A bagatelle's launch lane runs up beside the right wall. Please design the fence between lane and field. Balls of 11 mm and 5.4 g pass it at up to 1.8 m/s and also strike it from the field side.

Measure across from the wall's inner face and along from the cross rail, where the fence starts. The lane must be 28 mm wide; a hood 25.5 wide and 66 long stands in it. On the field side three nails have their near flanks 36.2 from the wall; their round heads, 3.2 across, start 11 above the plywood and reach to 35.4. At the top, a curved guide for the ball begins on the wall at 263, and balls must be able to leave the lane under it. The fence stands on 9 mm plywood, with pilot holes for 1.4 × 20 brads at 50 and 202 along, 32 from the wall. Hands rest on it. We build 10,000 games a year, for use indoors.

Between the lane at 28 mm and the nails at 36.2 mm there is room for 8 mm, and the brads then fall on the centre line. I use beech, moulded as a strip, sawn to length, drilled and painted.

The section is 13 mm high with a half-round top of 4 mm radius, kind to hands. Its sides stay upright up to 9 mm. A ball touches at the height of its centre, 5.5 mm, so it always meets a vertical face and isn't lifted. The nails' heads reach 36 − 35.4 = 0.6 mm over the rail's flank, 11 mm up. There the round top has drawn back 4 − √(4² − 2²) = 0.54 mm, so the heads touch it by 0.06 mm and mark the paint, and they bite deeper where a nail or the rail sits slightly off. The rail as drawn is therefore too high and must come down to 12.5 mm. Its top then draws back 4 − √(4² − 2.5²) = 0.88 mm at the heads, which clears them by 0.28 mm; the sides still stay upright up to 8.5 mm, well above the ball's centre, and the brads go 0.5 mm deeper.

The rail is 252 mm long and ends 11 mm before the curved guide starts, so a ball is still held in the lane until just before its turn. Two 1.1 mm holes go right through for the brads, which reach 20 − 13 = 7 mm into the plywood; glue does the rest.

The ends are sawn square, which is cheap. The price is an 8 mm ledge at the top, where a very slow ball can come to rest.

CAD program (OpenSCAD, mm):

```openscad
// Lane rail. x runs along it from its middle, 126 from the cross rail; y = 0 is 32 from the wall; z = 0 is the plywood's face.

$fn = 96;

BRAD_PILOT = 1.1;
RAIL_W = 8;
RAIL_H = 13;
LANE_RAIL_L = 252;
LANE_RAIL_NAILS = [-76, 76];

eps = 0.01;

// A section with upright sides and a half-round top.
module round_top(width, height) {
    leg = height - width / 2;
    translate([-width / 2, 0])
        square([width, leg]);
    translate([0, leg])
        circle(d = width);
}

module piece(length, nails) {
    difference() {
        rotate([90, 0, 90])
            linear_extrude(height = length, center = true)
                round_top(RAIL_W, RAIL_H);

        for (x = nails)
            translate([x, 0, -eps])
                cylinder(d = BRAD_PILOT, h = RAIL_H + 2 * eps);
    }
}

piece(LANE_RAIL_L, LANE_RAIL_NAILS);
```
